- Closes the open side of a belt pulley's housing at a mast's top, and ties that side to the mast.
- Datum: the pulley's axis on the open face; x down the mast, z toward the moving carriage.
- Housing: x = -100 to 80, z = -88 to 60. M8 threads at (-89, 48), (-89, -78), (-10, -78) and (68, -78).
- Mast: starts at x = 80, its face level with the housing's. T-slots with M8 nuts at z = -68 and -28. A guide block passes over z = -10 to 34.
- A tensioning screw pushes up at x = 165, z = -48.
- Load: 4 kN of belt pull toward the mast, 24 mm inside the face; a plate 80 mm away ties the far side.
- Room: 24 mm outward, where a cable bracket on the moving carriage passes over z = -58 to 52; the tips of its two screws, at z = 2 and 37, come 2 mm nearer. 25 a year.

The belt runs nearer this side than the other, so this plate takes about two thirds of the pull, 2.7 kN. A thin lid would leave it all to the far plate and let the housing twist.

I use 12 mm 6061, cut by laser and drilled. Where it leaves the housing the plate is 73 mm wide, and its middle lies 51 mm beside the pull. Bending and thrust together give about 16 MPa.

Four M8 screws hold it to the housing, and four more, at x = 120 and 150, clamp it to the mast's two rear slots. The outline steps back to z = -15 along the mast, which leaves the passing guide block 5 mm. Its end, at x = 165, is a straight edge for the tensioning screw to push on. Once the belt is tight, the slot screws clamp the plate.

Plate and screw heads stand about 20 mm out, inside the 24 mm allowed, so the passing cable bracket clears the heads by 4 mm. Its screw tips pass over bare plate, 10 mm clear.

The part in build123d (millimetres):

```python
"""Splice cover."""

from functools import cache
from build123d import *

CLEAR = {4: 4.5, 5: 5.5, 6: 6.6, 8: 9, 10: 11, 12: 13.5, 14: 16, 16: 17.5, 20: 22}
GRID = 40
BAR_BEAM_H = 120
PLATE_T = 12
PULLEY_DROP = 32
HEAD_X, HEAD_Z = (-100, 80), (-88, 60)
HEAD_COVER_SCREWS = ((-89, 48), (-89, -78), (-10, -78), (68, -78))
LAP_X, LAP_BOLTS_X = 165, (120, 150)  # the plate's end and its screws on the mast, from the pulley's axis


def outline(points, radius=0, mode=Mode.ADD):
    """A polygon in a sketch, with its corners rounded."""
    face = Face(Wire.make_polygon([(x, y, 0) for x, y in points]))
    add(face.fillet_2d(radius, face.vertices()) if radius else face, mode=mode)


def pierce(points, d):
    with Locations(*points):
        Circle(d / 2, mode=Mode.SUBTRACT)


def slot_places(side):
    count = int(side // GRID)
    return [(k - (count - 1) / 2) * (GRID if count > 2 else side - GRID) for k in range(count)]


SPLICE_BOLTS = [(x, PULLEY_DROP - BAR_BEAM_H / 2 + z) for x in LAP_BOLTS_X for z in slot_places(BAR_BEAM_H)[:2]]
SPLICE_STEP = -15


@cache
def make_splice_cover():
    """Shuts the top head and ties its open side to the mast, so that the belt pulls between two plates.

    The sketch's y is the datum's z; the plate's thickness runs outward from the open face, along the program's z.
    """
    (x0, x1), (back, front) = HEAD_X, HEAD_Z
    with BuildPart() as part:
        with BuildSketch():
            outline([(x0, back), (LAP_X, back), (LAP_X, SPLICE_STEP), (x1 - 3, SPLICE_STEP), (x1 - 3, front), (x0, front)], 5)
            pierce([*HEAD_COVER_SCREWS, *SPLICE_BOLTS], CLEAR[8])
        extrude(amount=PLATE_T)
    return part.part


result = make_splice_cover()
```
